Design the propeller for the two rotors of a small quadcopter that turn anticlockwise seen from above; 40,000 a year. It is 63.5 mm across and sits below its motor, on a plain 1.5 mm shaft that stands 3.8 mm out of a 2.5 mm wide shoulder. It must be quick to change, and lift the motor upward. It has to give about 43 g of thrust in hover near 22,000 rpm and 115 g near 35,000 rpm, with up to 7 mN m from the shaft; in fast flight it reaches 48,000 rpm. A guard ring with a 67 mm bore surrounds it. Pupils will hit things with it, outdoors, from -20 to 60 °C.

Blades this thin must fill in the mould and bend before they break, so I choose PA6. Three blades of 30.5 mm pitch, eased near the root, have flat-bottomed sections thinning from 1.4 mm near the hub to 0.7 mm at the tip.

Spin is the main load. A blade of about 0.17 g centred at 16 mm pulls with 0.00017 x 0.016 x 5,027² = 69 N at 48,000 rpm. That is about 11 MPa where it meets the hub, which nylon carries.

The hub is 5.4 mm wide and 5 mm high. Its bore opens upward, is 4 mm deep and measures 1.43 mm, held within 0.032 mm, so it is always 0.04 to 0.10 mm tight on the shaft. Thrust pushes the hub against the shoulder, so the fit mainly has to carry torque. I estimate that the loosest one still holds 10 mN m when warm, which is to be tested. A small lead-in starts the shaft.

CAD program (build123d, mm):

```python
"""Propeller CCW. Turns anticlockwise from above and blows down. Flat-bottomed aerofoils, 10% thick over the working span."""

from math import radians, sqrt
from build123d import *

SHAFT_D = 1.5
PROP_PITCH, HUB_D, HUB_H, HUB_FLOOR, PROP_GRIP, PROP_LEAD_IN = 30.5, 5.4, 5, 1, 0.07, 0.2
BLADE = [(1.6, 1.7, -1.9, 1.7), (4, 2.4, -2.6, 1.4), (8, 3.5, -3.5, 1), (13, 4.3, -4.5, 0.9),  # radius, leading edge, trailing edge, thickness
         (19, 3.9, -4.3, 0.8), (25, 3.1, -3.7, 0.75), (29, 2.1, -3.3, 0.7), (31.6, 0.4, -3.1, 0.7)]
BLADE_EDGE, BLADE_SLOPE = 0.25, 0.62
BLADE_BACK = [(0.12, 0.5), (0.35, 0.9), (0.65, 1), (0.9, 0.7)]  # share of the chord from the trailing edge, share of the hump
UP = (Align.CENTER, Align.CENTER, Align.MIN)
DOWN = (Align.CENTER, Align.CENTER, Align.MAX)


def blade_slope(radius):
    """Rise over run across the blade: a constant pitch, eased at the root."""
    return min(PROP_PITCH / (radians(360) * radius), BLADE_SLOPE)


def blade_plane(radius):
    return Plane.YZ.offset(radius).shift_origin((radius, 0, HUB_H / 2 - 0.2))


with BuildPart() as blade:
    for radius, lead, trail, thick in BLADE:
        slope = blade_slope(radius)
        half, hump = (size * sqrt(1 + slope ** 2) for size in (BLADE_EDGE / 2, thick - BLADE_EDGE))
        back = [(y := trail + share * (lead - trail), y * slope + half + part * hump) for share, part in BLADE_BACK]
        with BuildSketch(blade_plane(radius)):
            with BuildLine():
                Polyline((lead, lead * slope + half), (lead, lead * slope - half), (trail, trail * slope - half), (trail, trail * slope + half))
                Spline((trail, trail * slope + half), *back, (lead, lead * slope + half))
            make_face()
    loft()
with BuildPart() as propeller:
    Cone(HUB_D / 2, HUB_D / 2 - 0.05, HUB_H, align=UP)
    with PolarLocations(0, 3):
        add(blade.part)
    bore = (SHAFT_D - PROP_GRIP) / 2  # a push fit on the plain 1.5 shaft, tight over the bore's whole band; thrust seats it on the shoulder
    with Locations((0, 0, HUB_H)):
        Cylinder(bore, HUB_H - HUB_FLOOR, align=DOWN, mode=Mode.SUBTRACT)
        Cone(bore, bore + PROP_LEAD_IN, PROP_LEAD_IN, align=DOWN, mode=Mode.SUBTRACT)

result = propeller.part
```
